- Joins the last motor and reducer of a robot arm to the wrist's housing.
- Datum: the tool's turning axis and the housing's front face.
- Housing: M4 threads 23 mm to each side and 31 mm above and below the axis; two 4 mm dowels, 30 mm above and below, stand 5 mm proud.
- The motor comes from behind: 40 mm square, spigot 30 mm across and 2.5 high, four holes for M3 on a 46 mm circle, flange 5 mm, screws 12 mm long.
- The reducer comes from the front: 66 mm across, spigot 30 mm across and 3 high, eight M3 × 20 on a 58 mm circle, clamping 14 mm. The motor's shaft drives it directly.
- Loads: 17 N m about the axis, 16 N m of tilt.
- Quantity: 500 a year.

With the shaft plugged straight into the reducer, the two must share one axis. Both spigots measure 30 mm, so a single bore, cut right through in one pass, centres them both.

The thickness is 8 mm. The spigots need 2.5 + 3 = 5.5 mm of bore, and the motor's screws reach 12 − 5 = 7 mm in, so nothing pokes out toward the reducer. All twelve M3 threads run through.

The plate is 66 mm wide, like the reducer, but 74 mm high. Its corners carry the M4 screws 38.6 mm from the axis, so their heads, 3.5 mm in radius, clear the reducer's edge by 2 mm. The plate with its motor can thus be fitted first, and the reducer stays removable.

The dowels are 60 mm apart and could take the torque alone: 17 / 0.06 = 283 N each, or 23 MPa. The part is milled from 6061-T6, light at the end of the arm, and painted with its faces masked.

CAD program (CadQuery, mm):

```python
"""Wrist plate. The tool's turning axis is x, pointing to the front, and z is up; the housing's front face is x = 45."""

import cadquery as cq

CLEARANCE = {3: 3.4, 4: 4.5, 5: 5.5, 6: 6.6, 8: 9, 10: 11}  # ISO 273, medium

UNIT_14_PCD = 58
SLIP = 0.03
MOTOR_50_SPIGOT, MOTOR_50_PCD = 30, 46
J6_SEAT = 53
J6_MOTOR_FACE = 45
WRIST_R = 38
NOSE_HALF = 33

plate = (
    cq.Workplane("YZ", origin=(J6_MOTOR_FACE, 0, 0))
    .rect(2 * NOSE_HALF, 2 * WRIST_R - 2)
    .extrude(J6_SEAT - J6_MOTOR_FACE)
    .edges("|X")
    .fillet(6)
)

# A bore with a lead-in at its mouth
plate = (
    plate.faces(">X")
    .workplane(origin=(J6_SEAT, 0, 0))
    .cskHole(MOTOR_50_SPIGOT, MOTOR_50_SPIGOT + 2 * 0.5, 90)
)

plate = (
    plate.faces(">X")
    .workplane(origin=(J6_SEAT, 0, 0))
    # Wrist plate screws
    .rarray(2 * 23, 2 * 31, 2, 2)
    .hole(CLEARANCE[4])
    # Wrist plate dowels
    .pushPoints([(0, -30), (0, 30)])
    .hole(4 + SLIP)
    # J6 flange screws
    .polarArray(UNIT_14_PCD / 2, 22.5, 360, 8)
    .hole(3)
    # J6 motor screws
    .polarArray(MOTOR_50_PCD / 2, 45, 360, 4)
    .hole(3)
)

result = plate
```
